Join a printed polyester film to the underside of a polystyrene well plate so that no liquid passes between wells or out at the edge. Taking the plate's centre as datum, the flat face has 96 bores of 6.4 mm, 12 × 8 at 9 mm pitch, and three pegs 1.2 mm across and 0.8 mm long at x = −45, 0 and 45, y = 0; the face measures 109.8 × 73.8 mm inside a lip, and the film 109.2 × 73.2 mm with 1 mm corners. Parts can sit up to 0.2 mm off register, nothing sticky may show inside a bore, and the joint sees aqueous buffer at 4–37 °C in 1,000,000 plates a year.

Liquid glue would be hard to keep out of 96 bores, so I use double-coated tape: acrylic adhesive on a polyester carrier, 0.1 mm thick. The carrier keeps the thin lands in shape while the tape is handled.

Each well gets a 6.8 mm hole. That stands 0.2 mm back from the bore all round, which just covers the worst register error. It leaves 2.2 mm of tape between neighbouring wells and 1.7 mm outside the outermost ones, unbroken round each. The price is a slit under the wall that holds about 0.4 µl.

The outline follows the film, 0.3 mm inside the lip on every side. A 1.3 mm hole fits the middle peg, and slots 1.7 mm long on the outer pegs allow for differences in length. Die cutting makes the well holes and register holes in one stroke, so their positions agree. The liners stay on until the tape is laid.

CAD program (build123d, mm):

```python
"""Adhesive layer."""

from build123d import *

columns, rows, pitch = 12, 8, 9
peg_pitch = 45
sheet_l, sheet_w, sheet_r = 109.2, 73.2, 1
tape_t, tape_hole_d = 0.1, 6.8  # the adhesive stands 0.2 back from the bore
register_d, register_l = 1.3, 1.7  # a hole on the middle peg, slots on the outer ones


def wells():
    return GridLocations(pitch, pitch, columns, rows)


def both_sides(x, y):
    return [(x, y), (-x, -y)]


def bottom_outline():
    """The outline that sheet and tape share, with its register holes."""
    with BuildSketch() as outline:
        RectangleRounded(sheet_l, sheet_w, sheet_r)
        Circle(register_d / 2, mode=Mode.SUBTRACT)
        with Locations(both_sides(peg_pitch, 0)):
            SlotOverall(register_l, register_d, mode=Mode.SUBTRACT)
    return outline.sketch


# Polyester tape with adhesive on both faces, an unbroken ring round each well
with BuildPart() as tape:
    with BuildSketch():
        add(bottom_outline())
        with wells():
            Circle(tape_hole_d / 2, mode=Mode.SUBTRACT)
    extrude(amount=tape_t)

result = tape.part
```
